Behind a sweeper's roller, dust and grit must not escape to the rear. This part hangs from the roller tunnel's back wall and closes the gap to the road, across the tunnel and out to the machine's side sills.

The datum is the middle of the screw row, 80 mm above the road.
- M5 threads in the wall at ±60 and ±180 mm.
- A steel strip, 410 x 26 mm, clamps the part along the row.
- The wall is 508 mm wide, and its lower edge is 20 mm below the row.
- The sills' inner faces are 362 mm from the middle on each side, and their lower edges 85 mm above the road. Rubber skirts hang from them to 4 mm above the road, with their inner faces 364 mm from the middle. Sills and skirts end 5 mm ahead of the wall's rear face.

It has to pass over bumps and stones at up to 8 km/h and fall back, in sun, rain and frost. It wears and is replaced on site. 200 a year, plus spares.

Whatever closes this gap gets hit by stones all day, so it has to bend and come back. I choose 4 mm EPDM sheet: it stands sun, ozone and frost, and is heavy enough to hang straight again behind a bump.

The lower edge hangs 76 mm below the screws, which leaves 4 mm to the road, so it doesn't wear on level ground. The upper part is 500 mm wide and stays within the wall. Below the wall's lower edge the flap widens to 716 mm, and its two wings, which hang lower than the sills, stop 6 mm inside the line of the skirts. They are 56 mm deep and hang from the middle of the same sheet, so they need no screws of their own.

Four 5.5 mm holes match the threads. The inner corners under the head have a 5 mm radius, so that a wing pulled by a stone doesn't start a tear there. A steel-rule die cuts outline and holes in one stroke, for spares as well.

CAD program (FreeCAD, mm):

```python
"""Flap."""

import math
import FreeCAD as App
import Part
from FreeCAD import Vector

TUNNEL_HALF = 254
SILL_X = 362
STRIP_HOLES = (-180, -60, 60, 180)
FLAP_Z = 80
RUBBER_T = 4


def outline(corners):
    """The face inside a polygon whose corners are rounded."""
    points, marks, edges = [Vector(x, y, 0) for x, y, r in corners], [], []
    for k, (p, corner) in enumerate(zip(points, corners)):
        r = corner[2]
        a = (points[k - 1] - p).normalize()
        b = (points[(k + 1) % len(points)] - p).normalize()
        half = a.getAngle(b) / 2
        reach = r / math.tan(half)
        middle = p + (a + b).normalize() * (r / math.sin(half) - r)
        marks.append((p + a * reach, middle, p + b * reach))
    for mark, following in zip(marks, marks[1:] + marks[:1]):
        edges.append(Part.Arc(*mark).toShape())
        edges.append(Part.LineSegment(mark[-1], following[0]).toShape())
    return Part.Face(Part.Wire(edges))


def flap_edge(z, head, reach):
    """A flap that hangs from screws at this height; head and reach are its half widths there and at the road."""
    low, wing = 4 - z, 60 - z
    half = [(reach, low, 3), (reach, wing, 3), (head, wing, 5), (head, 14, 3)]
    return half + [(-x, v, r) for x, v, r in half[::-1]]


FLAP = flap_edge(FLAP_Z, TUNNEL_HALF - 4, SILL_X - 4)

plate = outline(FLAP).extrude(Vector(0, 0, RUBBER_T))
holes = [Part.makeCylinder(5.5 / 2, RUBBER_T + 2, Vector(x, 0, -1)) for x in STRIP_HOLES]

result = plate.cut(holes)
Part.show(result)
```
